- Guards a mower's blade and keeps clippings in its path until they are cut fine.
- Datum: spindle axis, z = 0 at the blade's underside; x ahead, y left.
- Blade: 280 mm circle, 1.5 mm thick, cutting from radius 102 mm outward, tip speed 59 m/s. Hub vanes reach radius 52 mm and z = 9.5 mm; within radius 25 mm the hub reaches z = 24 mm.
- Above: the motor cup, 81 mm across, floor at z = 28 mm, four M4 screws at radius 25 mm, a 4.1 mm locating hole at (25, 0), eight air slots at radius 32 to 36.4 mm.
- Round and over the dome: the carrier, its bore 86.6 mm across. At the greatest cutting height its underside comes down to z = 22 mm, and three fingers 12 mm wide, at 0, 120 and 240°, reach radius 82 mm at z = 19 mm. The chassis floor also comes down to z = 22 mm when the mowing unit floats right up. The shell then comes down to z = 6 to 8 mm at radius 176 mm, from 40 to 60° right of ahead.
- A skid screws on at (51, -154) and (96, -143), its top at z = 0. It is 16 mm wide, and its front end is rounded about (133, -133).
- A screwdriver must pass at (32, -99).
- A fixed wall of 80 mm radius stands round (232, 55).
- Shoe tips can come from 10 to 40° right of ahead; grass must still enter there.
- Obstacle push: 65 N.
- 10,000 a year.

The centre of the fixed wall's curve is 238 mm from the spindle, so the guard may reach 158 mm. It gets a radius of 153 mm, with 10 mm between blade tip and wall. The wall ends 4 mm below the blade, so something sliding over the grass meets plastic first.

Polypropylene is chosen because thrown stones dent it rather than crack it. Walls are 3 mm, moulded in one piece.

Over the cutting ring the roof rises into a channel, 16.5 mm clear of the blade, where clippings circle and are cut again. Further in it drops to 1.5 mm above the vanes. A central dome lifts the mounting face to the cup; its rim and a peg locate it, and the slots match. Six ribs tie dome to channel.

At the front right a shelf carries six teeth at radius 173 mm, spread evenly from 12 to 38° right of ahead. The gaps of 10 to 11 mm, and 16 mm beside the skid, let grass through and stop a shoe 35 mm before the blade. Four teeth from 12 to 29° would leave 42 mm open as far as the skid, and a narrow shoe tip would get in to the wall, 13 mm from the blade's circle. The shelf ends at 39°, since further on it would strike the shell when the mowing unit floats right up at the greatest cutting height. Two ears take the skid, and a 10 mm hole passes the screwdriver.

CAD program (CadQuery, mm):

```python
"""Deck. The blade's guard. It is bolted to the motor, so that its wall stands below the blade at every height; its origin is under the blade."""

import math
import cadquery as cq

TAPER, LEAST_TAPER = 1.0, 0.6   # degrees on walls; on ribs, bosses and bores
LEAST_DRAFT = math.tan(math.radians(LEAST_TAPER))
WALL = 3.0
CLEAR_D = 4.4
CHASSIS_RIM = 112
SHELL_POSTS = ((-48, 120, 198), (82, 120, 212), (290, 154, CHASSIS_RIM))   # x, y, top
DECK_AT = (258, -55)
DECK_R, DECK_LIP, DECK_SHOULDER, DECK_FLAT, DECK_CHANNEL, DECK_ROOF = 153, -4, 11.5, (88, 14), (95, 132), 21   # flat: r, z
DOME_R, DOME_BORE, SOCKET_DEPTH, DECK_PEG = 43, 36, 5, 4
COMB_R, COMB_ARC, COMB_TEETH, TOOTH_D, TOOTH_TIP, COMB_SHELF, APRON_ARC, DAM_ARC = 173, (-38, -12), 6, 6, -1, 7, (-39, -10), (-35, -11)
SKID_AT = (22, -161)
SKID_TURN = 14
SKID_SCREWS = (30, 76)
CUP_R = 40.5
CUP_FLOOR = 28
VENTS = 8
VENT_R = (32, 36.4)
VENT_ARC = 32
BLADE_MOTOR_SCREW_R = 25


def polar(radius, angle, centre=(0, 0)):
    return centre[0] + radius * math.cos(math.radians(angle)), centre[1] + radius * math.sin(math.radians(angle))


def turned(*profile, arc=360, start=0):
    """Turns a profile of (r, z) about the piece's z axis."""
    return (
        cq.Workplane("XZ")
        .polyline(profile).close()
        .revolve(arc, (0, 0, 0), (0, 1, 0))
        .rotate((0, 0, 0), (0, 0, 1), start)
    )


def holes(places, d, bottom, depth):
    """Straight pins that cut holes upward from bottom."""
    return cq.Workplane(origin=(0, 0, bottom)).pushPoints(places).circle(d / 2).extrude(depth)


def rib(start, end, root, tip, thick):
    """A drafted rib along x, standing on the level root; thick is at the tip."""
    high = tip - root
    return (
        cq.Workplane(origin=((start + end) / 2, 0, root))
        .rect(end - start, thick + 2 * LEAST_DRAFT * high)
        .extrude(high, taper=LEAST_TAPER)
    )


SKID_BOSSES = [polar(along, SKID_TURN, SKID_AT) for along in SKID_SCREWS]
MOTOR_BOLTS = [polar(BLADE_MOTOR_SCREW_R, 45 + 90 * i) for i in range(4)]
SHELL_ACCESS = (SHELL_POSTS[2][0] - DECK_AT[0], -SHELL_POSTS[2][1] - DECK_AT[1])


def sector(arc, root, tip):
    """A wedge about the spindle, between two bearings; its sides are drafted from root to tip."""
    return (
        cq.Workplane(origin=(0, 0, root))
        .polyline([(0, 0), *(polar(2 * DECK_R, bearing) for bearing in arc)]).close()
        .extrude(tip - root, taper=TAPER)
    )


(flat_r, flat_z), (inner, outer), socket, shelf = DECK_FLAT, DECK_CHANNEL, CUP_FLOOR + SOCKET_DEPTH, COMB_SHELF + WALL

skirt = turned((DECK_R - 2, DECK_LIP), (DECK_R + 0.1, DECK_LIP), (DECK_R + 0.3, COMB_SHELF), (DECK_R - 2, COMB_SHELF)).intersect(sector(APRON_ARC, COMB_SHELF, DECK_LIP))
plate = turned((DECK_R - 2, COMB_SHELF), (COMB_R + 3.6, COMB_SHELF), (COMB_R + 3.5, shelf), (DECK_R - 2, shelf)).intersect(sector(APRON_ARC, COMB_SHELF, shelf))
dam = turned((COMB_R + 0.6, shelf), (COMB_R + 3.5, shelf), (COMB_R + 3.3, DECK_ROOF), (COMB_R + 0.8, DECK_ROOF)).intersect(sector(DAM_ARC, shelf, DECK_ROOF))
tooth = cq.Solid.makeCone(TOOTH_D / 2 - 0.7, TOOTH_D / 2, COMB_SHELF - TOOTH_TIP)
teeth = (
    cq.Workplane(origin=(0, 0, TOOTH_TIP))
    .polarArray(COMB_R, COMB_ARC[0], COMB_ARC[1] - COMB_ARC[0], COMB_TEETH)
    .eachpoint(lambda place: tooth.moved(place))
)
apron = plate.union(skirt).union(dam).union(teeth)

deck = turned(
    (DOME_BORE / 2, CUP_FLOOR - WALL), (DOME_BORE / 2, CUP_FLOOR), (CUP_R + 0.1, CUP_FLOOR), (CUP_R + 0.15, socket - 0.5), (CUP_R + 0.65, socket), (DOME_R - 0.2, socket), (DOME_R, flat_z),
    (flat_r, flat_z), (inner, DECK_ROOF), (outer, DECK_ROOF), (DECK_R - 0.2, DECK_SHOULDER), (DECK_R, 0), (DECK_R - 0.1, DECK_LIP),
    (DECK_R - WALL + 0.1, DECK_LIP), (DECK_R - WALL - 0.2, DECK_SHOULDER - 2), (outer - 0.7, DECK_ROOF - WALL), (inner + 1.2, DECK_ROOF - WALL), (flat_r + 1.2, flat_z - WALL),
    (DOME_R - WALL + 0.2, flat_z - WALL), (DOME_R - WALL, CUP_FLOOR - WALL),
)
spoke = rib(DOME_R - 1, inner + 1, flat_z - 1, DECK_ROOF - 0.3, 2).intersect(
    turned((0, flat_z - 1), (flat_r, flat_z - 1), (inner + 1, DECK_ROOF), (0, DECK_ROOF))
)
for a in range(30, 360, 60):
    deck = deck.union(spoke.rotate((0, 0, 0), (0, 0, 1), a))
deck = deck.union(apron)

# clocks it on the cup
peg_r, peg_h = (DECK_PEG - 0.3) / 2, WALL - 0.5
peg = cq.Solid.makeCone(peg_r + 0.05 * peg_h, peg_r, peg_h, cq.Vector(BLADE_MOTOR_SCREW_R, 0, CUP_FLOOR))
deck = deck.union(cq.Workplane(obj=peg))
deck = deck.cut(holes(MOTOR_BOLTS, CLEAR_D, CUP_FLOOR - WALL, WALL))

# the slots by which the hub's fan draws cooling air down past the motor
for i in range(VENTS):
    deck = deck.cut(turned(
        (VENT_R[0], CUP_FLOOR - WALL), (VENT_R[1], CUP_FLOOR - WALL), (VENT_R[1], CUP_FLOOR), (VENT_R[0], CUP_FLOOR),
        arc=VENT_ARC, start=(360 * i + 180) / VENTS - VENT_ARC / 2,
    ))

# ears for the skid, and the driver's way to the shell's right screw
inside = cq.Workplane().circle(DECK_R - 1).extrude(WALL)
for x, y in SKID_BOSSES:
    ear = cq.Workplane().moveTo(math.hypot(x, y) - 15, 0).slot2D(30 + 18, 18).extrude(WALL).cut(inside)
    deck = deck.union(ear.rotate((0, 0, 0), (0, 0, 1), math.degrees(math.atan2(y, x))))

x, y = SKID_BOSSES[1]
start, end, root, high, low = DECK_R - 2, math.hypot(x, y) - 5, 1, DECK_SHOULDER - 0.5, WALL + 1
top_start, top_end = start + LEAST_DRAFT * (high - root), end - LEAST_DRAFT * (low - root)
slope = (
    cq.Workplane("XZ")
    .polyline([(top_start, high), (top_end, low), (end + 1, low), (end + 1, high + 1), (top_start, high + 1)]).close()
    .extrude(5, both=True)
)
brace = rib(start, end, root, high, 2).cut(slope)
deck = deck.union(brace.rotate((0, 0, 0), (0, 0, 1), math.degrees(math.atan2(y, x))))

deck = deck.cut(holes(SKID_BOSSES, CLEAR_D, 0, WALL))
deck = deck.cut(holes([SHELL_ACCESS], 10, DECK_ROOF - WALL, WALL))

result = deck
```
